A turning welding table hangs on two parallel bars between a driven and a free faceplate; 240 bars a year. Datum: the driven faceplate's inner face and the bar's axis.

- The other faceplate's inner face is at 1,229 mm. Both have round seats, 45.2 mm wide and 4 mm deep, an M16 screw in the middle that reaches 24 mm into the bar, and two 6 mm pins at ±15.5 mm on the line square to the fixture plate, which reach 12 mm into it.
- The fixture plate covers 139 to 1,139 mm, with its underside 20 mm above the axis. M10 screws come down at 189, 439, 811 and 1,124 mm, and reach 15 mm below it.
- A 10 mm dowel reaches 16 mm below the plate, at 289 mm in one bar and at 1,089 mm in the other. Both bars should be interchangeable before fitting.
- Load: up to 276 kg on one bar, as the work may lie off centre, spread along the plate, at any angle. Sag below 2.5 mm even with ends that only rest.
- Up to 350 A of welding current passes from plate to faceplate.

Round seats and a long, plain span suggest bright round bar: 45 mm S235, sawn and then faced square to 1,237 mm, so that 4 mm enters each seat. A saw cut alone won't do: 0.1 mm out of square across one end would swing the other by 2.7 mm. It stays unpainted, as the current passes through its contact faces.

A milled flat, 20 mm above the axis and 1,010 mm long, carries the plate. It takes off only 2.5 mm, so the second moment of area stays at about 185,600 mm⁴. With its own weight the bar carries 2,860 N. On resting ends, with the load on the middle 1,000 mm, it sags 2,860 × (8 × 1,229³ − 4 × 1,229 × 1,000² + 1,000³) / (384 × 210,000 × 185,600) = 2.1 mm. Stress at the threaded hole nearest the middle is about 70 MPa.

The M16 threads in the ends are 30 mm deep. The 6 mm pin holes clock the flat to the faceplates. Each bar has both dowel holes, so either fits on either side. Threads and holes are drilled in a jig that locates on the flat. The pin holes are reamed together with those of the faceplates, once the table is aligned.

The model, in OpenSCAD:

```openscad
// Spine bar, with its axis on x and the fixture plate's side up (+z). The driven faceplate's inner face is at x = -589.

$fn = 96;
eps = 0.01;

PITCH = [[10, 1.5], [16, 2]];
TAP_DRILL = [[10, 8.5], [16, 14]];
DOWEL = 10;
DOWEL_L = 30;
PIN = 6;
PIN_IN = 12;
HEAD_FACE_X = -589;
TAIL_FACE_X = 640;
BAR_D = 45;
BAR_FLAT = 20;
BAR_SEAT = 4;
BAR_PIN_R = 15.5;  // two pins at each end clock a bar's flat to the faceplate
BAR_L = TAIL_FACE_X - HEAD_FACE_X + 2 * BAR_SEAT;
FIXTURE_X = 50;
FIXTURE_L = 1000;
FIXTURE_T = 15;
FIXTURE_BOLTS = [-400, -150, 222, 535];
BAR_FLAT_L = FIXTURE_L + 10;
FIXTURE_DOWELS = [-300, 500];

module bore(d, depth) {
    translate([0, 0, -depth])
        cylinder(d = d, h = depth + eps);
}

// A blind thread, drilled three pitches deeper.
module tap(m, depth) {
    bore(m, depth);
    bore(lookup(m, TAP_DRILL), depth + 3 * lookup(m, PITCH));
}

// Places children on both end faces, with z pointing out of the bar.
module bar_ends() {
    translate([HEAD_FACE_X - BAR_SEAT, 0, 0]) rotate([0, -90, 0]) children();
    translate([TAIL_FACE_X + BAR_SEAT, 0, 0]) rotate([0, 90, 0]) children();
}

difference() {
    translate([HEAD_FACE_X - BAR_SEAT, 0, 0])
        rotate([0, 90, 0])
            cylinder(d = BAR_D, h = BAR_L);

    translate([FIXTURE_X - BAR_FLAT_L / 2, -BAR_D, BAR_FLAT])
        cube([BAR_FLAT_L, 2 * BAR_D, BAR_D - BAR_FLAT]);

    bar_ends() {
        union() {
            tap(16, 30);
            for (x = [-BAR_PIN_R, BAR_PIN_R])
                translate([x, 0, 0]) bore(PIN, PIN_IN + 2);
        }
    }

    for (x = FIXTURE_BOLTS)
        translate([x, 0, BAR_FLAT]) tap(10, 20);

    for (x = FIXTURE_DOWELS)
        translate([x, 0, BAR_FLAT]) bore(DOWEL, DOWEL_L - FIXTURE_T + 3);
}
```
